Each side frame of a tilting welding table ends in a seat for a removable pivot block. Design the seat. Measure s up its 45° slope from the point square below the tilt axis, and rows from its centre line.

- The frame below is a box: two 12 mm walls, 200 mm apart inside.
- The pivot block's base is 30 mm thick, 250 mm wide and runs from s = −175 to 370. It has 26 mm holes at s = −100, 100, 210 and 320, and 20.1 mm holes at s = 0 and 265, all in rows at ±90 mm.
- The axis is 180 mm above the seating face.
- At full tilt the block pulls off the seat with about 610 kN and pushes down the slope with about 280 kN.
- The block must come off for bearing changes and return to its place.
- Twelve a year.

The load pulls this seat away from its frame, so thread depth and bending decide it. I take 40 mm S355, plasma-cut to the block's 545 by 250 mm outline. It overhangs the 224 mm box by 13 mm a side, which leaves a ledge for the welds.

Eight M24 threads follow the block's holes. M24 × 65 screws pass the 30 mm base and enter 35 mm, nearly one and a half diameters. They take 610 / 8 = 76 kN on average, and about 113 kN at the lowest pair. The rows at ±90 mm lie only 16 mm inside the middle of each frame wall, so the plate bends little.

The screws shouldn't carry the push down the slope. Four 20 mm dowels do: 280 / 4 = 70 kN each, or 223 MPa in shear. They press into this plate and bring the block back to its place. Threads and dowel holes are finished after welding, so distortion doesn't move them.

The model, in FreeCAD:

```python
"""Pivot pad."""

import FreeCAD as App
import Part
from FreeCAD import Vector

STRIP_W = 250
PAD_S0, PAD_S1, PAD_T0, PAD_T1 = -175, 370, 180, 220
PAD_ROW = 90
PAD_SCREW_S = (-100, 100, 210, 320)
DOWEL_S = (0, 265)
DOWEL_D = 20


def holes(points, diameter):
    return [Part.makeCylinder(diameter / 2, PAD_T1 - PAD_T0 + 2, Vector(x, y, -1)) for x, y in points]


PAD_SCREWS = [(s, row) for row in (-PAD_ROW, PAD_ROW) for s in PAD_SCREW_S]
PAD_DOWELS = [(s, row) for row in (-PAD_ROW, PAD_ROW) for s in DOWEL_S]  # they take the pivot's shear
DOWEL_PRESS = 0.03

pad = Part.makeBox(PAD_S1 - PAD_S0, STRIP_W, PAD_T1 - PAD_T0, Vector(PAD_S0, -STRIP_W / 2, 0))
pad = pad.cut(holes(PAD_SCREWS, 24) + holes(PAD_DOWELS, DOWEL_D - DOWEL_PRESS))

result = pad
Part.show(result)
```
